Design the link between shoulder and elbow of a 30 kg robot arm. It hangs on one side of both joints. Datum: shoulder axis along x at y = z = 0; the elbow axis is parallel, at z 850.
- Shoulder reducer: seat at x −172, facing +x; spigot 284 x 15; sixteen M12 on 305, entering 30. Peak 6,500 N m.
- Elbow reducer: same plane; spigot 240 x 15; twenty M10 on 260, entering 18. Peak 2,800 N m.
- Both reducers' gears and bolts reach 25 behind the seats, in oil.
- Shoulder dampers, M10 studs: at x −135, 195 from the shoulder axis on a ray 10° from z toward −y, one each way, feet 50 apart; 42 kN.
- Elbow dampers, M10 studs: x −135, z 663, feet at y ±20; 16 kN.
- The shoulder's face lies at x −158, with a recess to x −107 for the dampers.
- Zero marks, 3 mm across, for each joint's gauge pin: facing +x at x −110, one 205 from the shoulder axis on the shoulder dampers' ray, one at y 0, z 622.
- A cable hose in a 48 mm clamp must pass from shoulder to elbow.
- The shoulder lifts this part, so weight counts. 450 a year.

Weight and twist decide this part. A closed, hollow section resists both bending and twisting, and aluminium weighs well under half of iron. I cast it in A356 in sand round one core, with walls of 15. At the elbow the core's print must reach round the outside of the crown, back to the parting at x −204: the bead there stands 6 outside the outline at the parting, and would lock the pattern in the sand.

It is 410 wide at the shoulder and 312 at the elbow, which surrounds each bolt circle with metal. Both seats lie in one plane, so they are machined in one set-up and the axes come out parallel. Behind each seat is an oil room 30 deep, closed by a 14 thick floor. The M12 threads run 33 deep, because soft cast aluminium needs the length.

Two lugs cast on the seat side carry the dampers. They end at x −110, so the shoulder's lug clears the recess's floor by 3 mm.

Behind the shoulder's lug the web is 40 thick, flush with the back of the oil room's floor, over a width of 120 and out to 225 from the shoulder axis. On a plain web of 15, the damper's 42 kN would act 48.5 from the middle of the web, which makes 2.04 kN m. The strips of web at the lug's two sides, each 54 x 15, would see 500 MPa, and still 250 if the metal round the reducer takes half; A356 in T6 yields at about 165. At 40 thick the lever is 61 and the moment 2.56 kN m, yet the strips see only about 90 MPa. This pad also runs into the metal round the reducer. If the whole moment went that way, as twist in a neck of 120 x 40, it would make 50 MPa of shear, so the pad doesn't lean on the web of 15 beyond it. It adds about 0.5 kg, and the foundry sets a chill there, since so thick a place would otherwise shrink porous.

The outer crown is cut away at both ends. The hose enters the hollow at the shoulder, is clamped on a boss at z 665, and leaves toward the elbow.

CAD program (build123d, mm):

```python
"""Link arm."""

import math
from collections import namedtuple
from functools import cache
from build123d import *

A2_OUT = 350
A2_UP = 815
LINK_LENGTH = 850
PITCH = {3: 0.5, 4: 0.7, 5: 0.8, 6: 1, 8: 1.25, 10: 1.5, 12: 1.75, 16: 2, 20: 2.5}
SEAT_PLAY = 0.02
SLOT_FLOAT = 0.5  # of a second dowel in its slot, each way
GAUGE_REACH = 27
DRAFT = math.tan(math.radians(1.5))
UP = (Align.CENTER, Align.CENTER, Align.MIN)
Holes = namedtuple("Holes", "face at d depth kind", defaults=["drill"])  # kind: drill, tap, tap through, ream, spot, step, notch
Seat = namedtuple("Seat", "face d depth lead", defaults=[0.8])  # a bored recess with its lead-in chamfer
Slot = namedtuple("Slot", "face width depth")  # for a second dowel, along its face's x
Key = namedtuple("Key", "width height length sunk")  # DIN 6885


def face(way, x=0, y=0, z=0):
    """The plane through a point that looks along an axis. On side faces the sketch runs along y and z."""
    normal = {"x": Vector(1, 0, 0), "y": Vector(0, 1, 0), "z": Vector(0, 0, 1)}[way[1]] * (1 if way[0] == "+" else -1)
    return Plane((x, y, z), (0, normal.X, 0) if way[1] == "x" else (1, 0, 0), normal)


def polar(radius, angle, about=(0, 0)):
    return about[0] + radius * math.cos(math.radians(angle)), about[1] + radius * math.sin(math.radians(angle))


def ring(circle, count, about=(0, 0)):
    return [polar(circle / 2, (k + 0.5) * 360 / count, about) for k in range(count)]


def grid(xs, ys):
    return [(x, y) for x in xs for y in ys]


def oblong(x0, x1, y0, y1, radius=0):
    return [(x0, y0, radius), (x1, y0, radius), (x1, y1, radius), (x0, y1, radius)]


def both_sides(half):
    """An outline from its right half, which rises."""
    return [*half, *[(-p[0], *p[1:]) for p in reversed(half)]]


def corners(points):
    """Each corner of an outline (x, y, radius), with the ways in and out and the angle between them."""
    for k, p in enumerate(points):
        here = Vector(*p[:2])
        into = (here - Vector(*points[k - 1][:2])).normalized()
        out = (Vector(*points[(k + 1) % len(points)][:2]) - here).normalized()
        yield here, into, out, math.atan2(into.cross(out).Z, into.dot(out)), p[2] if len(p) > 2 else 0


def grown(points, by):
    """The outline moved outward."""
    hand = math.copysign(1, sum(c[3] for c in corners(points)))
    moved = []
    for here, into, out, turn, radius in corners(points):
        at = here + Vector(into.Y + out.Y, -into.X - out.X) * (hand * by / (1 + math.cos(turn)))
        moved.append((at.X, at.Y, radius and max(radius + by * hand * math.copysign(1, turn), 0.5)))
    return moved


def outline(points):
    """The face inside an outline with rounded corners."""
    bends, edges = [], []
    for here, into, out, turn, radius in corners(points):
        leg = radius * math.tan(abs(turn) / 2)
        crown = here + (out - into).normalized() * (radius / math.cos(turn / 2) - radius) if radius else None
        bends.append((here - into * leg, crown, here + out * leg))
    for (start, crown, end), following in zip(bends, bends[1:] + bends[:1]):
        if crown is not None:
            edges.append(Edge.make_three_point_arc(start, crown, end))
        if (following[0] - end).length > 1e-5:
            edges.append(Edge.make_line(end, following[0]))
    return Face(Wire(edges))


def prism(points, z0, z1, on=Plane.XY, mode=Mode.ADD):
    extrude(on.offset(z0) * outline(points), abs(z1 - z0), dir=on.z_dir * math.copysign(1, z1 - z0), mode=mode)


def layered(points, layers, on=Plane.XY, mode=Mode.ADD):
    """A loft through one outline at several heights: (z, inset)."""
    loft([on.offset(z) * outline(grown(points, -inset)) for z, inset in layers], ruled=len(layers) == 2, mode=mode)


def drafted(points, z0, z1, on=Plane.XY, mode=Mode.ADD):
    layered(points, [(z0, 0), (z1, abs(z1 - z0) * DRAFT)], on, mode)


def revolved(points, on=Plane.XY, mode=Mode.ADD):
    """A section (r, z, radius) revolved about the plane's normal."""
    revolve(Plane(on.origin, on.x_dir, -on.y_dir) * outline(points), Axis(on.origin, on.z_dir), mode=mode)


def discs(d, z0, z1, on=Plane.XY, at=((0, 0),), mode=Mode.ADD):
    with Locations(*[on.location * Pos(x, y, min(z0, z1)) for x, y in at]):
        Cylinder(d / 2, abs(z1 - z0), align=UP, mode=mode)


def slot_outline(slot):
    r = slot.width / 2
    return oblong(-r - SLOT_FLOAT, r + SLOT_FLOAT, -r, r, r)


def machined(*features):
    for f in features:
        if isinstance(f, Slot):
            prism(slot_outline(f), -f.depth, 0, f.face, Mode.SUBTRACT)
            continue
        if isinstance(f, Seat):
            r = f.d / 2
            mouth = [(r, -f.lead), (r + f.lead, 0)] if f.lead else [(r, 0)]
            revolved([(0, 0), (0, -f.depth), (r, -f.depth), *mouth], f.face, Mode.SUBTRACT)
            continue
        discs(f.d, -f.depth, 0, f.face, f.at, Mode.SUBTRACT)
        if f.kind == "tap":
            discs(round(f.d - PITCH[f.d] + 0.01, 1), -f.depth - 3 * PITCH[f.d], 0, f.face, f.at, Mode.SUBTRACT)
        if f.kind in ("step", "notch"):
            revolved([(0, -f.depth), (f.d / 2, -f.depth), (0, -f.depth - 0.3 * f.d)], f.face.shift_origin(f.face.from_local_coords(tuple(f.at[0]))), Mode.SUBTRACT)


Motor = namedtuple("Motor", "name size diagonal body cap length spigot circle bolt shaft shaft_length key plug kg rating")
MAIN_MOTOR = Motor("Main", 188, 240, 236, 154, 292, 180, 215, 12, 32, 58, Key(10, 8, 36, 5), 23, 26, "3.8 kW 18 Nm at standstill 11 A")
ELBOW_MOTOR = Motor("Elbow", 140, 186, 196, 140, 260, 130, 165, 10, 24, 50, Key(8, 7, 28, 4), 23, 13, "2.5 kW 8 Nm 6 A")
Cyclo = namedtuple("Cyclo", "name carrier body flange flange_from case_circle case_bolts carrier_circle carrier_bolts bolt bolt_length module motor kg rating stage sun")
MAIN = Cyclo("Main", 245, 284, 325, 72, 305, 16, 140, 15, 12, 55, 1.5, MAIN_MOTOR, 44, "size 320, 3136 Nm", "Main", 18)  # 146.7:1; the shoulder's has a sun of 15, which gives 184:1
ELBOW = Cyclo("Elbow", 204, 240, 280, 80, 260, 20, 92, 9, 10, 35, 1.25, ELBOW_MOTOR, 26, "size 160, 1568 Nm", "Elbow", 18)  # 146.7:1
CASE_SEAT = 97
CASE_END = 112
SUMP = 30
CARRIER_X = -75
LINK_FACE = CARRIER_X - CASE_SEAT
CaseSide = namedtuple("CaseSide", "pilot bolts")


def case_side(size, seat):
    """What is machined in the casting that takes a reducer's case."""
    engaged = size.bolt_length - (CASE_SEAT - size.flange_from)
    return CaseSide(Seat(seat, size.body + SEAT_PLAY, CASE_END - CASE_SEAT + 1), Holes(seat, ring(size.case_circle, size.case_bolts), size.bolt, engaged + 3, "tap"))


def oil_sump(size, seat):
    r = size.body / 2 - 3
    revolved([(0, -SUMP), (r - 1.5, -SUMP, 4), (r, 5), (0, 5)], seat, Mode.SUBTRACT)


Clamp = namedtuple("Clamp", "name bore width height pitch")
HOSE_CLAMP = Clamp("Hose clamp half", 48, 86, 68, 66)
LUG_HALF = 20
BUFFER_X = -135
A2_LUG_HALF = 25
CENTRE = [(0, 0)]


def clamp_holes(clamp, on, kind="tap", depth=15):
    return Holes(on, grid((-clamp.pitch / 2, clamp.pitch / 2), [0]), 6, depth, kind)


def notch(on, at=(0, 0)):
    """At an axis's zero, the probe pushes the gauge cartridge's pin into this mark."""
    return Holes(on, [at], 3, 0.5, "notch")


def beside(angle, radius, offset):
    """A point so far to the left of a ray."""
    return polar(offset, angle + 90, polar(radius, angle))


SHOULDER = face("+x", 0, -A2_OUT, A2_UP)
A2_LUG_R, A2_LUG_ANGLE = 195, 100  # with the link upright
LUG_FOOT, LUG_TOP = -162, -110
A2_GAUGE = Holes(SHOULDER.offset(LUG_TOP + GAUGE_REACH), [polar(A2_LUG_R + 10, A2_LUG_ANGLE)], 8, 25, "tap through")  # the shoulder's zero gauge; only its place over the lug is used here
HUB_R, HEAD_R, LINK_WALL, LINK_PARTING = 205, 156, 15, -204
LINK_SIDE = both_sides([(HUB_R, -HUB_R, HUB_R), (HUB_R, 110, 700), (134, 560, 900), (HEAD_R, 790, 600), (HEAD_R, LINK_LENGTH + HEAD_R, HEAD_R)])
LINK_LAYERS = [[(LINK_FACE - 4, 26), (-180, 12), (-190, 3), (LINK_PARTING, 0)], [(LINK_PARTING, 0), (-345, 5)], [(-345, 5), (-385, 19), (-414, 46), (-427, 84)]]
LINK_ROOM = [(LINK_FACE - 4 - LINK_WALL, 14), (-215, 1), (-280, 3), (-340, 6), (-385, 22), (-412, 66)]
LOWER_SCOOP = [(-440, 42), (-362, 18, 150), (-280, -40, 40), (-274, -260), (-440, -260)]
UPPER_SCOOP = [(-440, 610), (-440, 1060), (-308, 1060), (-330, 800, 400), (-372, 690, 200)]
SCOOPS = [(LOWER_SCOOP, Plane.XZ.rotated((20, 0, 0))), (UPPER_SCOOP, Plane.XZ)]
HEAD_BEAD = [(0, -310), (HEAD_R - 14, -310), (HEAD_R - 4, -302, 8), (HEAD_R - 4, -278, 6), (HEAD_R - 14, -270), (0, -270)]
HEAD_BEAD_AT = face("+x", z=LINK_LENGTH + 10)  # set off toward the crown, so that it runs out at both flanks
LINK_A2, LINK_A3 = case_side(MAIN, face("+x", LINK_FACE)), case_side(ELBOW, face("+x", LINK_FACE, 0, LINK_LENGTH))
LINK_PADS, SUMP_BACK = (331, 298), LINK_FACE - SUMP - 14
A3_LUG_R = 187
LINK_LUGS = [[(*beside(A2_LUG_ANGLE, along, across), radius) for along, across, radius in oblong(A2_LUG_R - 23, A2_LUG_R + 23, -A2_LUG_HALF, A2_LUG_HALF, 4)],
             oblong(-LUG_HALF, LUG_HALF, LINK_LENGTH - 246, LINK_LENGTH - A3_LUG_R + 26, 4)]
# Behind the shoulder's lug the web is 40 thick: on 15, the damper's 42 kN would bend it past its yield
LUG_BACKING = [(*beside(A2_LUG_ANGLE, along, across), radius) for along, across, radius in oblong(A2_LUG_R - 60, A2_LUG_R + 30, -60, 60, 10)]
LINK_DAMPERS = [Holes(Plane((BUFFER_X, *beside(A2_LUG_ANGLE, A2_LUG_R, side * A2_LUG_HALF)), (1, 0, 0), (0, *polar(side, A2_LUG_ANGLE + 90))), CENTRE, 10, 14, "tap") for side in (1, -1)]
LINK_BUFFERS = [Holes(face(way, BUFFER_X, y, LINK_LENGTH - A3_LUG_R), CENTRE, 10, 14, "tap") for way, y in (("+y", LUG_HALF), ("-y", -LUG_HALF))]
A3_GAUGE_R = 228
LINK_NOTCHES = [notch(face("+x", LUG_TOP), at) for at in (A2_GAUGE.at[0], (0, LINK_LENGTH - A3_GAUGE_R))]  # met with the link upright, and with the forearm square to it
LINK_CLAMP = clamp_holes(HOSE_CLAMP, face("-x", -340, 0, 665))
LINK_PLUGS = Holes(face("-x", SUMP_BACK), [(-90, -60), (90, -60), (0, LINK_LENGTH - 80), (0, LINK_LENGTH + 80)], 10, 15, "tap through")


@cache
def link_skin():
    with BuildPart() as part:
        for layers in LINK_LAYERS:
            layered(LINK_SIDE, layers, Plane.YZ)
    return part.part


@cache
def link_room():
    with BuildPart() as part:
        layered(grown(LINK_SIDE, -LINK_WALL), LINK_ROOM, Plane.YZ)
        for seat, r in ((LINK_A2, LINK_PADS[0] / 2), (LINK_A3, HEAD_R)):
            discs(2 * r, SUMP_BACK - LINK_FACE, 0, seat.pilot.face, mode=Mode.SUBTRACT)
        prism(oblong(-48, 48, -11, 11, 8), LINK_CLAMP.face.origin.X - LINK_FACE, 0, LINK_CLAMP.face, Mode.SUBTRACT)
        prism(LUG_BACKING, SUMP_BACK, LINK_FACE, Plane.YZ, Mode.SUBTRACT)
    return part.part


def link_block(stock=0):
    """The link before it is hollowed."""
    with BuildPart() as part:
        add(link_skin())
        revolved(HEAD_BEAD, HEAD_BEAD_AT)
        for size, seat, r in ((MAIN, LINK_A2, LINK_PADS[0] / 2), (ELBOW, LINK_A3, LINK_PADS[1] / 2)):
            revolved([(0, -26), (r + 1, -26), (r, stock), (0, stock)], seat.pilot.face)
            oil_sump(size, seat.pilot.face)
        for lug in LINK_LUGS:
            drafted(grown(lug, 4), LINK_FACE - 10, LUG_FOOT + stock, Plane.YZ)
            layered(lug, [(LUG_FOOT, -1.1 * stock), (LUG_TOP, -0.7 * stock)], Plane.YZ)
    return part.part


with BuildPart() as part:
    add(link_block())
    add(link_room(), mode=Mode.SUBTRACT)
    for scoop, on in SCOOPS:
        prism(scoop, -300, 300, on, Mode.SUBTRACT)
    machined(*LINK_A2, *LINK_A3, *LINK_DAMPERS, *LINK_BUFFERS, LINK_CLAMP, LINK_PLUGS, *LINK_NOTCHES)

result = part.part
```
